- The spinning weapon of a 13.5 kg combat robot, in a vertical plane. It should look like a heart, the team's emblem.
- Datum: its axis, 158 mm above the floor, or 155.1 mm when the nose dips. Frame parts begin 160 mm from the axis.
- Speed 6,216 rpm, and 7,060 rpm on a fresh battery. Tip speed limit 125 m/s.
- Hub: a spigot of 51.96 mm, with flanges that clamp the blade from both sides by six M6 screws, equally spaced on a 68 mm circle. The hub is made for a thickness of 12.7 mm.
- A 12 mm lock pin enters parallel to the axis, 40 mm from it, midway between two screws. It must find a place near wherever the blade stops.
- Hits of 12.5 kN at the edge, against hardened steel.
- Two a year.

The floor sets the reach. A tip radius of 152.4 mm leaves 5.6 mm, and 2.7 mm with the nose down. At 7,060 rpm that is 113 m/s.

One tooth bites deeper than two, but needs a counterweight. Two round lobes of 47.5 mm radius give it and complete the heart. Grinding their rims trues the balance where they are the heavy side; where the tooth is, its end is ground instead.

Half-inch wear plate of 450 HB keeps its edge and is laser-cut. The tooth has an edge on each side, so a blunt blade can be turned over. Its neck narrows from 46 mm at the root to 38 mm, and is stressed most where it is 41 mm wide: 12.5 kN × 31 mm over 12.7 × 41² / 6 mm³ gives 109 MPa, far below yield.

Six windows of 26 × 16 mm take the lock pin, one every 60 degrees. They leave 6 mm to the hub bore. Only that 52 mm bore needs accuracy, so it is bored after cutting, in one set-up with the six 6.2 mm screw holes.

CAD program (build123d, mm):

```python
"""Blade."""

import math
from build123d import *

HALF_INCH = 12.7
LEAD_IN = 0.5  # chamfer on bores, spigots and turned edges
BLADE_T = HALF_INCH
TIP_R = 152.4
LOBE_AT, LOBE_R, NOTCH_R = (-51, 44), 47.5, 5
TOOTH_HALF_ANGLE, NECK_START, NECK_WAIST = 10.3, (113, 23.2), (131, 19)
SPIGOT_D = 52
HUB_CIRCLE = 34
HUB_CLOCK = 28.5
HUB_HOLE = 6.2
LOCK_CIRCLE = 40
LOCK_WINDOW = (26, 16)


def polar(r, degrees):
    return r * math.cos(math.radians(degrees)), r * math.sin(math.radians(degrees))


def around(at, r, count, start):
    return [(at[0] + polar(r, start + 360 * k / count)[0], at[1] + polar(r, start + 360 * k / count)[1]) for k in range(count)]


def heading(a, b):
    return math.degrees(math.atan2(b[1] - a[1], b[0] - a[0]))


HUB_SUNK, HUB_TAPPED = around((0, 0), HUB_CIRCLE, 3, HUB_CLOCK + 60), around((0, 0), HUB_CIRCLE, 3, HUB_CLOCK)


def nearest(builder, *places):
    return [builder.vertices().sort_by_distance((*p, 0))[0] for p in places]


def through(places, d):
    with Locations(*places):
        Hole(d / 2)


def seats(bores, t):
    """Through bores in a plate of thickness t, each as (place, diameter), with a lead-in on both faces."""
    for at, d in bores:
        with Locations(Plane((*at, t), z_dir=(0, 0, 1)), Plane((*at, 0), z_dir=(0, 0, -1))):
            CounterSinkHole(d / 2, d / 2 + LEAD_IN, counter_sink_angle=90)


def blade_outline():
    """x runs to the tooth, which has an edge for each sense of turning. The lobes balance it; blade and hub together are trued on knife edges to 60 g mm (G16 at 7,060 rpm), by grinding the lobes' rim or the tooth's end, whichever side is heavy."""
    flip = lambda p: (p[0], -p[1])
    lobe = lambda degrees: (LOBE_AT[0] + polar(LOBE_R, degrees)[0], LOBE_AT[1] + polar(LOBE_R, degrees)[1])
    tangent = lobe(heading(LOBE_AT, NECK_START) + math.degrees(math.acos(LOBE_R / math.dist(LOBE_AT, NECK_START))))
    notch, tip = (LOBE_AT[0] - math.sqrt(LOBE_R ** 2 - LOBE_AT[1] ** 2), 0), polar(TIP_R, TOOTH_HALF_ANGLE)
    with BuildSketch() as heart:
        with BuildLine():
            for side in (lambda p: p, flip):
                ThreePointArc(notch, side(lobe(150)), side(tangent))
                Line(side(tangent), side(NECK_START))
                ThreePointArc(side(NECK_START), side(NECK_WAIST), side(tip))
            ThreePointArc(tip, (TIP_R, 0), flip(tip))
        make_face()
        fillet(nearest(heart, notch), NOTCH_R)
        with PolarLocations(LOCK_CIRCLE, 6, HUB_CLOCK + 30):  # for the lock pin
            SlotOverall(*LOCK_WINDOW, rotation=90, mode=Mode.SUBTRACT)
    return heart.sketch


with BuildPart() as blade:
    extrude(blade_outline(), BLADE_T)
    seats([((0, 0), SPIGOT_D)], BLADE_T)
    through(HUB_SUNK + HUB_TAPPED, HUB_HOLE)

result = blade.part
```
